In a press welder, the tooling hangs from a levelling plate that can be tilted to suit an uneven die. This part is the pivot between that plate and the ram plate above it.

- Datum: the ram plate's underside, on the press axis. It has a 30 mm bore, free for 14 mm upward, and four 15 mm counterbores with screw heads on a 70 mm circle.
- Levelling plate: aluminium 6061-T6, its top 36 mm below the datum, with a 17 mm hole. From below, a 32.5 mm recess for the springs leaves it 4 mm thick round that hole. It tilts up to 0.4° in any direction.
- A 16 mm shoulder screw passes down the axis. Springs on it pull the levelling plate up with 3.4 kN, and nothing else holds the pivot.
- Press force: 4.7 kN down.
- Nuts stand 68 mm from the axis.
- It rocks only during setting, in an indoor workshop.
- One per machine, 200 a year.

Two needs pull apart: a small contact below, so that the plate rocks easily, and a broad seat above. A turned cone gives both. It is C45, chromed where the plate rocks on it.

The nose has a flat 32 mm across and then falls away by 1 mm out to 56 mm. At 0.4° the plate rolls over the flat's edge and its centre moves only 16 x tan 0.4° = 0.11 mm. On a flat 104 mm face it would move 0.36 mm and upset the springs more. Less its 17 mm bore, the flat has 577 mm², so with the plate level the aluminium sees (4712 + 3400) / 577 = 14 N/mm².

The flat lies wholly over the spring recess, on 4 mm of plate. The load's mean radius is 12.6 mm, 3.6 mm inside the recess's wall, so this web bends with 8112 x 3.6 / (π x 32.5) = 286 N·mm per mm, which gives 6 x 286 / 4² = 107 N/mm². 6061-T6 yields at about 240, so with the plate level the web holds.

Tilted by 0.4°, the plate bears only on the flat's edge. If that sinks in by 0.02 mm, it touches over a patch 0.02 / tan 0.4° = 2.9 mm deep and 18 mm long, some 35 mm², and the aluminium sees up to 8112 / 35 = 230 N/mm². That is close to yield: the first strokes at a new tilt can leave a shallow print in the plate, so the levelling must be checked again after them.

The tilt is harder on the web. The patch's middle lies 1.4 mm inside the recess's wall and loads some 20 mm of it, so the web bends with up to 8112 x 1.4 / 20 = 568 N·mm per mm, which gives 6 x 568 / 4² = 213 N/mm². Over half of that comes and goes at every stroke, which can crack 6061-T6 in time. As drawn, the flat is thus too narrow for full tilt: it must be 40 mm across, so that the patch lies outside the recess, on the plate's full 20 mm. The centre then moves 20 x tan 0.4° = 0.14 mm, still far less than 0.36 mm.

The top is 104 mm across because the counterbores reach out to 85 mm; beyond them the cone bears on an unbroken ring of plate.

A 29.9 mm spigot, 8 mm long, centres it. The springs clamp it, so it needs no screws.

The part in CadQuery (millimetres):

```python
"""Pivot cone. The levelling plate rocks on its crowned nose at z = 0."""

import cadquery as cq

RAM_PLATE_Z = 1288
RAM_SPIGOT = 30
LEVEL_PLATE = (490, 340, 20)
LEVEL_Z = 1232
HANGER_D = 16
HANGER_HOLE = HANGER_D + 1
CONE_D, CONE_NOSE, CONE_H = 104, 56, RAM_PLATE_Z - LEVEL_Z - LEVEL_PLATE[2]


def turned(profile):
    """A profile of (radius, z), revolved about Z."""
    return cq.Workplane("XZ").polyline(profile).close().revolve(360, (0, 0, 0), (0, 1, 0))


spigot = RAM_SPIGOT / 2 - 0.05

result = turned([
    (HANGER_HOLE / 2, 0),
    (16, 0),
    (CONE_NOSE / 2, 1),
    (CONE_D / 2, CONE_H - 4),
    (CONE_D / 2, CONE_H),
    (spigot, CONE_H),
    (spigot, CONE_H + 7),
    (spigot - 1, CONE_H + 8),
    (HANGER_HOLE / 2, CONE_H + 8),
])
```
